- Hand lever of a drum pump: pushing the grip down lifts the piston rod.
- Datum: fulcrum pin axis; x runs toward the rod pin, at x = 80 mm. Both pins are 4.95 mm.
- Fulcrum: two steel links, 3 mm thick and 16 mm wide, lie back to back on the pin and come from below.
- Rod: 10 mm, from below, necked to 9 mm from 4 mm below its pin and ending 7 mm beyond it.
- Room between pin head and clip: 15.8 mm at the fulcrum, 20.8 mm at the rod.
- At the end of the return stroke the lever lands on a flat nut 11 mm below the rod pin's centre.
- Swing: from 42° rod end up to 17° rod end down.
- Load: 200 N on the rod in work, for at most 100 N at the hand with some friction; rarely, 200 N on the grip.
- Oily hands, under a roof.
- 8,000 a year.

With mid-grip 264 mm from the fulcrum, the arms are 3.3 to 1. A level lever then needs 200 × 80 / 264 = 61 N at the hand, which leaves room for friction.

I die-cast it in A380 as one piece, paint it and only then ream the pin holes, since paint in them would use up the pins' 0.05 mm of play. The arm is a T-section: a flange 15 mm wide over a 7 mm web, blended with 3 mm radii. The head is a channel open below, 6.2 mm wide at its roof, for the two links. Beyond it a fork 20 mm wide, with a gap that widens from 10.4 mm at the top to 11.2 mm at the bottom, takes the rod. Its rounded end, about 11 mm from the pin's centre, lands on the nut. Head and fork stay as cast across their width, since the pins leave 0.8 mm for scatter and paint.

The grip is 22 mm across, 94 mm long and cored, with a 15 mm bore at its end for a plug. At 200 N the highest nominal stress is an estimated 96 MPa against a yield of 160, so that load must stay rare.

The part in FreeCAD (millimetres):

```python
"""Lever."""

import FreeCAD as App
import Part
from FreeCAD import Vector
from math import cos, radians, sin, tan

DRAFT = 1.5
ARM = 80
PIN_HOLE = 5
HEAD_W, WEB_W, FORK_W, FORK_R, CHANNEL_W, FORK_GAP = 15, 7, 20, 11, 6.2, 10.2
WEB_BLEND = 3  # from the web up to flange and head
CHANNEL_BLEND = 2.5  # in the channel's roof and end
GRIP_AT = (-213, -42.5)
GRIP_SLOPE = 18
GRIP_D = 22
GRIP_L = 94
PLUG_D, PLUG_L = 15, 10
GRIP = App.Placement(
    Vector(GRIP_AT[0], 0, GRIP_AT[1]),
    App.Rotation(
        Vector(0, 1, 0),
        Vector(sin(radians(GRIP_SLOPE)), 0, -cos(radians(GRIP_SLOPE))),
        Vector(-cos(radians(GRIP_SLOPE)), 0, -sin(radians(GRIP_SLOPE))),
        "ZXY",
    ),
)


def figure(points, y=0):
    """A polygon; a third number rounds that corner."""
    corners = [Vector(p[0], y, p[1]) for p in points]
    bends = []
    for i, corner in enumerate(corners):
        if len(points[i]) < 3:
            bends.append([corner])
            continue
        radius = points[i][2]
        before = (corners[i - 1] - corner).normalize()
        after = (corners[(i + 1) % len(corners)] - corner).normalize()
        half = before.getAngle(after) / 2
        reach = radius / tan(half)
        inward = (before + after).normalize()
        middle = corner + inward * (radius / sin(half) - radius)
        bends.append([corner + before * reach, middle, corner + after * reach])
    edges = []
    for i, bend in enumerate(bends):
        edges.append(Part.LineSegment(bends[i - 1][-1], bend[0]).toShape())
        if len(bend) == 3:
            edges.append(Part.Arc(*bend).toShape())
    return Part.Wire(edges)


def drafted(points, depth, taper, y=0):
    """A figure on XZ at y, drawn out towards -y and narrowing by the taper."""
    foot = figure(points, y)
    top = foot.makeOffset2D(-abs(depth) * tan(radians(taper)), join=2)
    return Part.makeLoft([foot, top.translated(Vector(0, -depth, 0))], True, True)


def strip(start, end, width, z, depth=150, taper=1):
    """A level rectangle along x, drawn down from z and widening by the taper."""
    sections = []
    for drop in (depth, 0):
        spread = drop * tan(radians(taper))
        x1, x2, y = start - spread, end + spread, width / 2 + spread
        outline = [(x1, -y), (x2, -y), (x2, y), (x1, y), (x1, -y)]
        sections.append(Part.makePolygon([Vector(px, py, z - drop) for px, py in outline]))
    return Part.makeLoft(sections, True, True)


def spun(points):
    """The solid of a half section (radius, height) about the axis of the grip."""
    body = Part.Face(figure(points)).revolve(Vector(0, 0, 0), Vector(0, 0, 1), 360)
    body.Placement = GRIP
    return body


def face_y(face):
    return face.CenterOfMass.y


LEVER_SIDE = [(-217.5, -34.5), (-117, -30.5, 10), (-43, 24.5, 14), (66, 13), (66, -0.5), (11, 1.5, 8), (1, -8.5, 8), (-8, -2.5, 8), (-24, 1, 30), (-40, 1.5, 30),
              (-61, -11.5, 40), (-90, -50, 55), (-212, -52.5)]
LEVER_RECESS = [(-214, -39, 4), (-115.5, -34.7, 12), (-42, 20, 10), (-25.5, 18.5, 8), (-23.5, -8), (-80, -70), (-207, -65)]
FORK_SIDE = [(63, 14.2, 2.5), (ARM + FORK_R, 11, 10.5), (ARM + FORK_R, -FORK_R, 10.5), (ARM - 6, -FORK_R, 8), (ARM - 13, -2.5, 5), (61, -1)]
GRIP_CORE = [(0, 4), (5.5, 4, 2), (7.2, GRIP_L), (0, GRIP_L)]

# The channel for the links and the gap of the fork, open below.
under_roof = Part.Face(
    figure([(-30, -150), (100, -150), (100, 5.5), (-30, 19.5)], FORK_W)
).extrude(Vector(0, -2 * FORK_W, 0))
lever_slot = strip(-21, ARM, CHANNEL_W, 19).common(under_roof)
lever_slot = lever_slot.makeFillet(CHANNEL_BLEND, lever_slot.Edges)
lever_slot = lever_slot.fuse(strip(ARM - 12, 2 * ARM, FORK_GAP, 18))

# One half of the casting, then its mirror image.
recess = drafted(LEVER_RECESS, (WEB_W - HEAD_W) / 2, 3, y=-HEAD_W / 2)
recess = recess.makeFillet(WEB_BLEND, max(recess.Faces, key=face_y).Edges)
fork = drafted(FORK_SIDE, FORK_W / 2, DRAFT)
fork = fork.makeFillet(1.2, min(fork.Faces, key=face_y).Edges)
lever = drafted(LEVER_SIDE, HEAD_W / 2, 2)
lever = lever.makeFillet(1.2, min(lever.Faces, key=face_y).Edges)
lever = lever.cut(recess).fuse(fork).removeSplitter()
lever = lever.fuse(lever.mirror(Vector(0, 0, 0), Vector(0, 1, 0))).removeSplitter()

lever = (
    lever.fuse(spun([(0, -1), (GRIP_D / 2 - 1.5, 0), (GRIP_D / 2, 1.5), (GRIP_D / 2, GRIP_L), (0, GRIP_L)]))
    .cut(spun(GRIP_CORE))
    .cut(lever_slot)
)

plug_seat = Part.makeCylinder(PLUG_D / 2, PLUG_L + 2, Vector(0, 0, GRIP_L - PLUG_L - 2))
plug_seat.Placement = GRIP
pins = [
    Part.makeCylinder(PIN_HOLE / 2, 2 * FORK_W, Vector(x, -FORK_W, 0), Vector(0, 1, 0))
    for x in (0, ARM)
]

result = lever.cut(plug_seat).cut(pins[0]).cut(pins[1]).removeSplitter()
Part.show(result)
```
